Where a drone's folding arm meets the frame, a power plug and the end of a cable conduit sit loose in a pocket of the hinge block. They must stay put while the arm folds, yet come out with a screwdriver when an arm is changed. Two equal parts, one from above and one from below, will share each pocket: 800 a year.

Measured back from the block's joint face, on the cable's axis: the pocket starts at 10 mm, is 42 mm wide and at least 41 mm long, with 7 mm front corners. It is open at top and bottom, and the block is 80 mm high. The corrugated conduit, 24 mm outside and 22 mm in its grooves, ends at 21 mm; grooves lie at 13.5 and 18 mm. The mated plug and socket, 26 × 16 mm with 6 mm corners, fill 22 to 46 mm. Three leads leave behind them. The pull is light, but the pocket gets wet.

Plug and conduit must be gripped all round, so each part is half a clamp that closes on the other at mid-height. Printed PA12 suits it: the shape has ribs and a hook in different directions, the load is light, and water does no harm.

The half is 41.6 mm wide, for 0.2 mm of room a side in the pocket. Its hollow follows the plug and socket and ends in a 3 mm back wall. The opening there is 20 mm wide, so the leads pass but the 26 mm socket can't, and the two can't part. In front, two 1.2 mm ribs lie in the conduit's grooves and hold it lengthwise.

An arm rises to the block's outer face and hooks almost 5 mm over it, so the pair can't drop through the open pocket.

One side has a 3.4 mm clearance hole and the other a 2.3 mm pilot, both 17 mm off the axis. Turned over, each half takes the other's screw, and one shape serves for both.

The model, in CadQuery:

```python
"""Root jaw. Two of these face each other in the hinge block's pocket, each hooked over its face of the block; each takes the other's screw."""

import cadquery as cq

HINGE_H = 80
POCKET_X, POCKET_Y, POCKET_R = -10, 21, 7
CONDUIT_D = 24
CONDUIT_IN = (21, 140)
ROOT_X, ROOT_PLUG_L = -36, 14  # the arm's harness plugs into the frame's in the hinge block's pocket
JAW_H, JAW_WALL, JAW_GAP, JAW_HOOK, JAW_SCREW = 14.5, 3, 0.2, (20, 5, 2), (-30, 17)  # two jaws hold that plug in its socket, and the conduit's end
JAW_RIBS, JAW_RIB, JAW_WAY = (-13.5, -18), (22, 1.2), 20  # ribs that lie in the conduit's grooves: bore and width; the way out for the leads
ARM_PLUG = (26, 16, 20)
SOCKET_DEEP = 10
CLEAR = {2.5: 2.9, 3: 3.4, 4: 4.5, 5: 5.5, 6: 6.6, 8: 8.6}
PILOT_HOLE = 2.3


def channel(x, length, width, height, radius):
    """A rounded bar along x, from x on."""
    return (
        cq.Workplane("XY", origin=(x, 0, 0))
        .box(length, width, height, centered=(False, True, True))
        .edges("|X")
        .fillet(radius)
    )


front, back, half = POCKET_X - JAW_GAP, ROOT_X - SOCKET_DEEP - JAW_WALL, POCKET_Y - JAW_GAP
wide, reach, thick = JAW_HOOK

body = (
    cq.Workplane("XY", origin=(back, 0, JAW_GAP))
    .box(front - back, 2 * half, JAW_H - JAW_GAP, centered=(False, True, False))
    .edges("|Z and >X")
    .fillet(POCKET_R)
    .edges("|Z and <X")
    .fillet(3)
)

hook = (
    cq.Workplane("XZ")
    .polyline([
        (front, JAW_H),
        (front, HINGE_H / 2),
        (front + reach, HINGE_H / 2),
        (front + reach, HINGE_H / 2 + thick),
        (front - JAW_WALL, HINGE_H / 2 + thick),
        (front - 2 * JAW_WALL, JAW_H),
    ])
    .close()
    .extrude(wide / 2, both=True)
    .edges(">Z")
    .edges("<X")
    .fillet(2)
)

socket = channel(ROOT_X - SOCKET_DEEP, SOCKET_DEEP + ROOT_PLUG_L, *ARM_PLUG[:2], 6)
leads = channel(back, JAW_WALL + SOCKET_DEEP + ROOT_PLUG_L + 1, JAW_WAY, ARM_PLUG[1], 3)

conduit = cq.Workplane("YZ", origin=(-CONDUIT_IN[0], 0, 0)).circle(CONDUIT_D / 2).extrude(CONDUIT_IN[0])
for x in JAW_RIBS:
    rib = (
        cq.Workplane("YZ", origin=(x, 0, 0))
        .circle((CONDUIT_D + 1) / 2)
        .circle(JAW_RIB[0] / 2)
        .extrude(JAW_RIB[1] / 2, both=True)
    )
    conduit = conduit.cut(rib)

clearance = cq.Workplane("XY").center(*JAW_SCREW).circle(CLEAR[3] / 2).extrude(JAW_H)
pilot = cq.Workplane("XY").center(JAW_SCREW[0], -JAW_SCREW[1]).circle(PILOT_HOLE / 2).extrude(JAW_H)

result = body.union(hook).cut(socket).cut(leads).cut(conduit).cut(clearance).cut(pilot)
```
